Inside a robot's forearm housing a gearmotor drives a telescope's screw through a pair of spur gears. Your part hangs that motor from the housing's roof.

Measure from the motor's axis and its mounting face. The motor is 52 mm in diameter, weighs 1.65 kg and runs 195 mm forward from that face. It has a 22 mm pilot and four M5 threads on a 40 mm circle. Its gear turns between 13 and 23 mm behind the face. The roof's inside is 67.2 mm above the axis; two M5 screws come down through its 8 mm wall, 5 mm behind the face, 15.7 mm to one side of the axis and 16.3 to the other. A sliding tube passes 37.8 mm below the axis.

Motor torque is 1.6 N m; allow 3 g for rough driving. Dry, −15 to +50 °C. 40 a year.

Everything this part touches lies in one plane or on its top edge, so a single plate will do: 10 mm 6061-T6, laser-cut with 1 mm left on the top edge and in the bore, with the edge threads made in a jig. A laser-cut edge this thick can be a tenth or two out and not quite square, so the top edge and the bore are milled to size in one setting: the bore has to fit the pilot, and its 67.2 mm from the top edge, held to 0.05 mm, sets how deep the gears mesh.

Ten millimetres puts the two roof screws in the middle of the edge and leaves 3 mm to the gear. Because the gear runs so close, the four motor screws are countersunk flush on that side.

The plate is 54 mm wide, just over the motor, and reaches 27 mm below the axis, so the sliding tube passes with 10.8 mm to spare. A 22 mm bore takes the pilot and centres the motor.

The motor's weight tilts the plate against the roof: 1.65 × 9.81 × 3 × 0.1 = 4.9 N m. Over the 5 mm from screw to plate edge that is about 490 N in each M5, which is little.

CAD program (CadQuery, mm):

```python
"""Feed bracket.

The origin lies on the sliding tube's axis, with x forward and z up. The motor's axis is at y = 15.7, z = 82.8,
and its mounting face at x = -150.
"""

import math
import cadquery as cq

PITCH = {5: 0.8}
CLEARANCE = {5: 5.5}
HEADS = {"ISO10642": {5: (11.2, 3.1, 3)}}
FLUSH = "ISO10642"
HOUSING_TOP = 130
TUBE_AT = (92, -28)
SCREW_RISE = 28
FEED_MODULE = 1.5
FEED_TEETH = 38
FEED_ANGLE = 74
FEED_BRACKET_X = -160

y = FEED_MODULE * FEED_TEETH * math.cos(math.radians(FEED_ANGLE))
z = SCREW_RISE + FEED_MODULE * FEED_TEETH * math.sin(math.radians(FEED_ANGLE))
top = 122 - TUBE_AT[1]

bracket = (
    cq.Workplane("XY", origin=(FEED_BRACKET_X, y - 27, z - 27))
    .box(10, 54, top - (z - 27), centered=False)
    .edges("|X and <Z")
    .fillet(10)
)

# The motor's bore and its countersunk screws
motor_face = cq.Plane(origin=(FEED_BRACKET_X, y, z), xDir=(0, 1, 0), normal=(-1, 0, 0))
bracket = (
    bracket.copyWorkplane(cq.Workplane(motor_face))
    .hole(22)
    .copyWorkplane(cq.Workplane(motor_face))
    .polarArray(20, 45, 360, 4)
    .cskHole(CLEARANCE[5], HEADS[FLUSH][5][0], 90)
)

# Tapped holes: two pitches past the tip, and the core drilled two more
pitch = PITCH[5]
depth = top - (HOUSING_TOP - TUBE_AT[1] - 16 - 2 * pitch)
seats = [(0, across - TUBE_AT[0]) for across in (92, 124)]
top_face = cq.Workplane("XY", origin=(FEED_BRACKET_X + 5, 0, top))
bracket = (
    bracket.copyWorkplane(top_face)
    .pushPoints(seats)
    .hole(5, depth)
    .copyWorkplane(top_face)
    .pushPoints(seats)
    .hole(round(5 - pitch, 1), depth + 2 * pitch)
)

result = bracket
```
